Each foot of a walking toy stands on one of these, so 100,000 are needed a year. With the datum in the middle of the piece, x toward the robot's outside and y toward the heel, two ankle pegs enter from above at (6.5, 0) and (19.5, 0). Two pins of a toe cover come from above at (±19.5, −26), and two soft pads plug in from below at (±19.5, 26). All fit the set's standard hole: 7.6 mm bore, mouths 8.6 mm wide and 2 mm deep on both faces, in a thickness of 6.5 mm, on a 13 mm grid. At worst the robot's whole 3.8 N rests on the toe edge, and it may fall 850 mm onto a hard floor. It must be usable as an ordinary building plate too.

The outermost holes lie 39 mm apart across the foot and 52 mm along it. Filling the grid between them gives four by five holes, and a plate that is useful in any other build. With 6.4 mm beyond the outer holes it measures 51.8 by 64.8 mm, so neighbouring plates on the grid keep a 0.2 mm gap.

ABS is moulded to a 1.5 mm web with a rim, a full-height ring round each hole and low ribs between the rings. That keeps the section even and puts material where the barbs pull.

The robot's weight on the toe edge, 32 mm from the ankle, gives 3.8 × 32 = 122 N mm. Even the web alone, 51.8 mm wide between two rows, would see only 6 MPa. The fall decides more than the walk, and has to be tested.

The plate parts at its middle plane, so both faces and both mouths are alike and it serves either foot.

CAD program (CadQuery, mm):

```python
"""Sole, about its middle. It lies a quarter turn from the brief's datum: X here runs along the foot (the brief's y), Y across it (the brief's x)."""

import cadquery as cq

PITCH = 13
THICK = PITCH / 2
EDGE = 6.4  # hole centre to a piece's edge
BORE, MOUTH, MOUTH_DEPTH, RING = 7.6, 8.6, 2, 10.8
RIM, RIB, RIB_SUNK, POCKET_DEPTH, POCKET_R = 1.1, 1.2, 1, 2.5, 0.55
KNOT_D, KNOT_H = 1.6, 0.3  # the round pad in the middle of each rib
LEAD_IN, EDGE_R, DRAFT = 0.3, 0.3, 1


def grid(columns, rows):
    return [((i - (columns - 1) / 2) * PITCH, (j - (rows - 1) / 2) * PITCH) for i in range(columns) for j in range(rows)]


def outline(inset=0):
    """The plate's outline, drawn in by inset."""
    return cq.Sketch().rect(length - 2 * inset, width - 2 * inset).vertices().fillet(EDGE - inset)


def through_hole():
    """The kit's hole, the same from both faces: lead-in, mouth for the barb, bore."""
    r, m, top = BORE / 2, MOUTH / 2, THICK / 2
    upper = [(m + LEAD_IN, top), (m + 0.03, top - LEAD_IN), (m, top - MOUTH_DEPTH), (r, top - MOUTH_DEPTH)]
    lower = [(x, -z) for x, z in reversed(upper)]
    return (
        cq.Workplane("XZ")
        .polyline([(0, top), *upper, *lower, (0, -top)])
        .close()
        .revolve(360, (0, 0, 0), (0, 1, 0))
    )


def pockets():
    """What is sunk between the rim and the rings, with round corners."""
    rings = cq.Workplane("XY").pushPoints(holes).circle(RING / 2 + POCKET_R).extrude(-1)
    middle = cq.Workplane("XY").placeSketch(outline(RIM + POCKET_R)).extrude(-1).cut(rings)
    edge = middle.faces(">Z").val().outerWire().offset2D(POCKET_R)
    return (
        cq.Workplane("XY")
        .newObject(edge)
        .toPending()
        .pushPoints(grid(columns - 2, rows - 2))
        .circle(RING / 2)
        .extrude(POCKET_DEPTH)
    )


columns = 5
rows = 4
length = (columns - 1) * PITCH + 2 * EDGE
width = (rows - 1) * PITCH + 2 * EDGE
holes = grid(columns, rows)

# A kit plate, parted at its middle plane
plate = (
    cq.Workplane("XY")
    .placeSketch(outline())
    .extrude(THICK / 2, taper=DRAFT)
    .faces(">Z")
    .edges()
    .fillet(EDGE_R)
    .mirror("XY", union=True)
)

# Both faces are sunk to a web
sunk = pockets()
for z in (THICK / 2 - POCKET_DEPTH, -THICK / 2):
    plate = plate.cut(sunk.translate((0, 0, z)))

# A low rib from ring to ring, with its knot
rib_length = PITCH - RING + 1
rib_height = THICK - 2 * RIB_SUNK
knot_height = THICK - 2 * (RIB_SUNK - KNOT_H)
for nx, ny, size in (
    (columns - 1, rows, (rib_length, RIB)),
    (columns, rows - 1, (RIB, rib_length)),
):
    ribs = cq.Workplane("XY").rarray(PITCH, PITCH, nx, ny).box(*size, rib_height)
    knots = cq.Workplane("XY").rarray(PITCH, PITCH, nx, ny).circle(KNOT_D / 2).extrude(knot_height / 2, both=True)
    plate = plate.union(ribs).union(knots)

hole = through_hole().val()
result = plate.cut(cq.Workplane("XY").pushPoints(holes).eachpoint(lambda loc: hole.moved(loc)))
```
